- Swivel pin of the front caster on a floor-washing robot.
- Heights are above the floor, all on the swivel axis.
- Caster body: 4.0 mm bore from 25.6 up to its hub's top at 32.4; the hub is 10 mm across. It must turn with the pin.
- Chassis: underside at 34. Bore 4.4 mm there, narrowing to 4.1 at 47, then a 2.2 mm hole through to the boss's top at 50.0.
- Room at the ends: below the body's bore turns the wheel, its top at 22; above the boss lies a circuit board, its underside at 58.
- The caster must not fall out when the robot is lifted.
- Load: 7.5 N in use, 44 N if the robot's whole weight rests on it. The wheel trails the axis by 5 mm.
- It must swivel by itself on a wet floor with a friction of 0.2.
- Water and grit reach it; 50,000 a year.

Low swivel friction decides the shape. The floor turns the caster with only 0.2 × 7.5 N × 5 mm = 7.5 N mm. So the chassis rests on a small shoulder, 3.2 mm across, where the 4 mm stem steps down to a 2 mm tip. At its mean radius of 1.35 mm it costs about 2 N mm; side forces in the guide add to this, so free swivelling must be tested.

The lower end is knurled to 4.06 mm and pressed into the body. A collar, 7 mm across and 1.2 thick, passes the weight to the hub, so the press fit needn't carry it. The collar turns 0.4 mm clear of the chassis.

The whole weight bends the stem by 44 × 5 = 220 N mm. If the wheel slides, the floor's drag of 0.2 × 44 = 8.8 N, 34 mm below the chassis's underside, adds up to 299 N mm. Together that is 519 N mm, or 83 MPa at 4 mm diameter. If the tip takes the upper side force, 519/16 = 32 N acting 3 mm above the shoulder, its 2 mm root sees about 124 MPa, which the steel stands: even soft 304 yields only at about 200 MPa. Above the boss a 1.5 mm groove takes a retaining clip.

Stainless 304 stands the water. Cold heading forms the collar on 4 mm wire with little waste. It can't form the tip as well: going from 4 to 2 mm takes away 75% of the section, too much for 304, which hardens fast. So neck, tip and groove are turned, and the knurl is rolled.

CAD program (OpenSCAD, mm):

```openscad
// Caster stem.

$fn = 96;

DOME_Z = 34;
STEM_D = 4;
STEM_Z = 24.6;
STEM_GROOVE_Z = 50.2;
STEM_SHOULDER_D = 3.2;  // the chassis rests on this small greased shoulder, so that the caster swivels lightly
STEM_SHOULDER_Z = 47;
STEM_TIP_D = 2;
STEM_COLLAR_D = 7;  // passes the weight into the caster's body
STEM_COLLAR_H = 1.2;
CASTER_TOP = DOME_Z - STEM_COLLAR_H - 0.4;  // the collar turns clear of the dome
STEM_SEAT_D = STEM_D + 0.06;  // knurled, and pressed into the caster's body
STEM_GROOVE_D = 1.5;  // for clip DIN 6799 1.5
STEM_GROOVE_W = 0.5;
STEM_TOP = STEM_GROOVE_Z + 1.8;

module stem_profile() {
    r = STEM_D / 2;
    seat = STEM_SEAT_D / 2;
    collar = STEM_COLLAR_D / 2;
    tip = STEM_TIP_D / 2;
    collar_top = CASTER_TOP + STEM_COLLAR_H;
    polygon([
        [0, STEM_Z],
        [seat - 0.3, STEM_Z],
        [seat, STEM_Z + 0.6],
        [seat, CASTER_TOP],
        [collar, CASTER_TOP],
        [collar, collar_top],
        [r, collar_top],
        [r, STEM_SHOULDER_Z - 0.7],
        [STEM_SHOULDER_D / 2, STEM_SHOULDER_Z],
        [tip, STEM_SHOULDER_Z],
        [tip, STEM_TOP - 0.3],
        [tip - 0.3, STEM_TOP],
        [0, STEM_TOP]
    ]);
}

module stem() {
    rotate_extrude()
        difference() {
            stem_profile();
            translate([STEM_GROOVE_D / 2, STEM_GROOVE_Z])
                square([3 - STEM_GROOVE_D / 2, STEM_GROOVE_W]);
        }
}

stem();
```
